This is the right-hand suspension arm of a serving robot: it carries a gearmotor and wheel, and a spring presses it down.

The datum is the wheel axis at the gearhead's mounting face. The gearhead has a 40 mm pilot and four M5 on a 70 mm circle, at 45 degrees; its screws go on into the wheel's bearing housing on the outboard side. The arm hinges on a 22 mm steel sleeve, square to it, 90 mm ahead and 25 mm above. The sleeve's bracket has its floor 22 mm below the hinge axis.

A 24 mm coil spring stands 65 mm behind and 27 mm outboard, with its foot 5 mm above the axis. A fixed upright rod, 10 mm thick, runs down through it. The arm swings 3 degrees down and 5 up. The tyre's inner face is 49 mm outboard. Loads are 196 N at the wheel standing and about 400 N at full bump, 10 N m peak from the motor and up to 212 N from the spring. 30 a year, on wet-mopped floors.

Gearhead, housing and hinge all want one upright plane, and the spring wants a level one. A single plate with one fold gives both. It is 5 mm mild steel, laser-cut and bent, because the sleeve is welded in; zinc plating follows the weld.

The plate has a 42 mm radius round the axle, which takes in the 70 mm bolt circle, and an 18 mm radius eye at the hinge, 4 mm clear of the bracket's floor. The pilot hole is 40.2 mm and the sleeve's hole 22.2 mm.

The spring's seat is folded outboard, 36 mm wide, and ends 42 mm from the datum face, 7 mm short of the tyre. At full bump the spring bends the fold with 212 N x 24.5 mm = 5.2 N m, about 35 MPa. As the arm swings, the seat moves some 1.4 mm fore and aft past the fixed rod. The rod therefore passes a 15 x 12 mm slot, long in that direction.

CAD program (CadQuery, mm):

```python
"""Right swing plate."""

from math import cos, radians, sin
import cadquery as cq

CLEAR = {3: 3.4, 4: 4.5, 5: 5.5, 6: 6.6, 8: 9, 10: 11}
TYRE_GAP = 7
WHEEL_D, WHEEL_W, TRACK, AXLE_Y = 150, 40, 390, 30
AXLE_Z, WHEEL_X = WHEEL_D / 2, (TRACK - WHEEL_W) / 2
PIVOT_Y = AXLE_Y - 90
PIVOT_Z = 100
SWING_X, SWING_T, SWING_R, SWING_EYE = 126, 5, 42, 18
SLEEVE_D = 22
GEAR_PCD = 70
GEAR_PILOT = 40
SPRING_X, SPRING_Y, SEAT_Z, SEAT_W, SEAT_OUT, SEAT_SLOT = 153, AXLE_Y + 65, 75, 36, WHEEL_X - TYRE_GAP, (15, 12)


def polar(r, angle, centre=(0, 0)):
    return centre[0] + r * cos(radians(angle)), centre[1] + r * sin(radians(angle))


def circle_of(d, count, start=0):
    return [polar(d / 2, start + 360 * k / count) for k in range(count)]


def punch(plate, points, d):
    """Round holes through the plate."""
    return plate.cut(cq.Workplane("YZ").pushPoints(points).circle(d / 2).extrude(SWING_T))


GEAR_BOLTS = circle_of(GEAR_PCD, 4, 45)


def make_left_swing_plate():
    """Origin on the axle, at the plate's inner face; the spring's seat is folded outward."""
    pivot, seat, r = (PIVOT_Y - AXLE_Y, PIVOT_Z - AXLE_Z), SPRING_Y - AXLE_Y, SWING_T
    z = SEAT_Z - AXLE_Z
    fold, rear, front = z + r + SWING_T, seat + SEAT_W / 2, seat - SEAT_W / 2
    plate = (
        cq.Workplane("YZ")
        .moveTo(pivot[0], pivot[1] + SWING_EYE)
        .threePointArc((pivot[0] - SWING_EYE, pivot[1]), (pivot[0], pivot[1] - SWING_EYE))
        .lineTo(0, pivot[1] - SWING_EYE)
        .lineTo(0, fold + 8)
        .lineTo(front, fold + 8)
        .lineTo(front, fold)
        .lineTo(rear, fold)
        .lineTo(rear, fold + 22)
        .lineTo(0, SWING_R + 1)
        .close()
        .extrude(SWING_T)
        .union(cq.Workplane("YZ").circle(SWING_R).extrude(SWING_T))
    )
    plate = punch(plate, [pivot], SLEEVE_D + 0.2)
    plate = punch(plate, [(0, 0)], GEAR_PILOT + 0.2)
    plate = punch(plate, GEAR_BOLTS, CLEAR[5])

    out = SEAT_OUT - SWING_X
    bend = r + SWING_T
    folded_seat = (
        cq.Workplane("XZ", origin=(0, rear, 0))
        .moveTo(0, fold)
        .threePointArc(polar(bend, 225, (bend, fold)), (bend, z))
        .lineTo(out, z)
        .lineTo(out, z + SWING_T)
        .lineTo(bend, z + SWING_T)
        .threePointArc(polar(r, 225, (bend, fold)), (SWING_T, fold))
        .close()
        .extrude(SEAT_W)
    )
    slot = (
        cq.Workplane("XY", origin=(SPRING_X - SWING_X, seat, z))
        .slot2D(*SEAT_SLOT, angle=90)
        .extrude(SWING_T)
    )
    return plate.union(folded_seat).cut(slot)


result = make_left_swing_plate().mirror("YZ")
```
